A fitter climbs the column of a welding manipulator to reach its lift drive. This is the side member of that ladder; two identical ones stand 240 mm apart, 120 a year.

Measure heights from the floor and distances out from the column's mounting plates. The foot meets a plate at height 700. Three rungs sit 763 mm out, at 850, 1,200 and 1,550, because the climber steps on from beside the trolley. Nine more sit 353 mm out, every 350 mm from 1,900 to 4,700. Stays from the column meet the upper flight at 1,790 and 4,380. The climber needs a handhold up to about 5,400.

One person counts as 1.5 kN, shared by both stiles. Indoors, painted.

Both flights, the foot and the handhold can be one length of tube, with no joints in the climber's grip. S235 tube of 30 × 3 mm is easy to hold and to bend.

The stile leaves its plate level at 700 mm, turns up 763 mm out, steps back in at 1,680 mm between the third and fourth rungs, and rises to 5,480 mm. There it turns 135 mm toward the column, so no open end points up. The four bends are square, lie in one plane and share a 60 mm radius, so one bending former does them all.

The tube is loaded most just above the upper stay, when the climber stands on the top rung. With the body's weight taken 300 mm outside the rungs, each stile carries 750 N × 300 mm = 225 N m there, or 144 MPa, about 60% of the yield strength.

In the lower flight, the foot's level arm, the upright, and the step with the stay above it act roughly as a portal frame. With 750 N per stile, the moment at the column is about 0.59 × 750 N × 763 mm / 2 = 169 N m, or 108 MPa, about half the yield strength.

CAD program (build123d, mm):

```python
"""Ladder stile, drawn flat: Y is the height above the floor, X runs toward the column's axis at X = 0, and the plates' face is at X = -162."""

from functools import cache
from build123d import *

NX = (-1, 0, 0)
CUT = Mode.SUBTRACT
COL_X = 300
STILE_D = 30
STILE_WALL = 3
STILE_BEND = 60
LADDER_X, LOWER_LADDER_X, LADDER_Z, LADDER_TOP, LADDER_HORN = -515, -925, 700, 5480, 135
LADDER_STEP_Z = 1680
LADDER_PLATE = (280, 130, 12)
LADDER_FACE = -COL_X / 2 - LADDER_PLATE[2]
STILE_PATH = [(LADDER_FACE, LADDER_Z), (LOWER_LADDER_X, LADDER_Z), (LOWER_LADDER_X, LADDER_STEP_Z), (LADDER_X, LADDER_STEP_Z),
              (LADDER_X, LADDER_TOP), (LADDER_X + LADDER_HORN, LADDER_TOP)]


@cache
def make_ladder_stile():
    with BuildPart() as stile:
        with BuildLine() as path:
            FilletPolyline(*STILE_PATH, radius=STILE_BEND)
        with BuildSketch(Plane((*STILE_PATH[0], 0), z_dir=NX)):
            Circle(STILE_D / 2)
            Circle(STILE_D / 2 - STILE_WALL, mode=CUT)
        sweep(path=path.wire())
    return stile.part


result = make_ladder_stile()
```
